We need the bearing plate for a small clamp screw in a plastic sensor head. Measure from the screw's axis and the plate's top face.

The screw pushes down with 500 N while turning. It bears on a 40 degree cone, 2.9 mm across at the top face, that runs down to a 2.57 mm stub. The stub's end is flared underneath to 3.2 mm as a 120 degree cone, 0.65 mm down, and must not touch the floor. This flare keeps the screw from falling out.

The floor is glass-filled nylon; keep it under 30 MPa. The plate slides in from one side of the head and must then stay put by itself. Room: 8 mm along the head, 2.25 mm from the axis toward the closed side, 2.45 mm toward the open side, 0.8 mm thick. Oil and coolant are present. 500,000 a year.

At 30 MPa, 500 N needs at least 17 mm2 of floor. A plate 7.4 x 4.6 mm, narrowing to 1.8 mm at its nose, leaves about 20 mm2 round the hole: 25 MPa.

The cone tries to burst the plate. While the screw turns, friction acts round the cone and does not resist the wedging, so the ring pull is 500 / (2π x tan 20°), about 220 N. The thinnest web, 0.9 mm in front of the hole, has 0.55 mm2 of section, so it carries about 400 MPa before bending, which I estimate doubles it to 800 MPa. Phosphor bronze strip in spring temper runs well against a steel screw but yields at about 600 MPa, so a plate of it is overloaded by a third and its web stretches for good. The plate is therefore of beryllium copper C17200 strip, 0.7 mm thick, age-hardened after coining: it yields above 950 MPa, nearly a fifth more than the web's 800 MPa, and also runs well against steel.

It is stamped with a 2.6 mm hole, then coined: 40 degrees to 2.9 mm on top, 120 degrees to 3.4 mm below, so the flare stays inside the thickness. A barb on each side stands out 0.1 mm, with a long ramp toward the nose. The head's slot follows the plate's outline without the barbs, 7.4 mm wide and 0.7 mm high, so the plate slides in easily and bites against coming back.

CAD program (build123d, mm):

```python
"""Clamp seat."""

from build123d import *

# Beryllium copper C17200 strip, age-hardened after coining, as the screw's cone stretches the web in front of the hole
SEAT_L, SEAT_NOSE_L, SEAT_T, SEAT_R = 7.4, 1.8, 0.7, 0.4
SEAT_FRONT, SEAT_SHOULDER, SEAT_BACK = -2.2, -0.5, 2.4
SEAT_D, SEAT_HOLE, SEAT_ANGLE, SINK_D, SINK_ANGLE = 2.9, 2.6, 40, 3.4, 120
SEAT_BARB, SEAT_BARB_Y = 0.1, 1.6


def seat_outline(barb=0, back=SEAT_BACK):
    side = [(SEAT_NOSE_L / 2, SEAT_FRONT), (SEAT_L / 2, SEAT_SHOULDER)]
    if barb:
        side += [(SEAT_L / 2, SEAT_BARB_Y - 1), (SEAT_L / 2 + barb, SEAT_BARB_Y), (SEAT_L / 2, SEAT_BARB_Y + barb)]
    side.append((SEAT_L / 2, back))
    return side + [(-x, y) for x, y in side[::-1]]


with BuildPart() as seat:
    with BuildSketch() as outline:
        Polygon(*seat_outline(SEAT_BARB), align=None)
        fillet(outline.vertices().filter_by(lambda v: not 0 < v.Y < SEAT_BACK - SEAT_R), SEAT_R)
    extrude(amount=-SEAT_T)
    CounterSinkHole(SEAT_HOLE / 2, SEAT_D / 2, counter_sink_angle=SEAT_ANGLE)
    with Locations(-Plane.XY.offset(-SEAT_T)):
        CounterSinkHole(SEAT_HOLE / 2, SINK_D / 2, counter_sink_angle=SINK_ANGLE)

result = seat.part
```
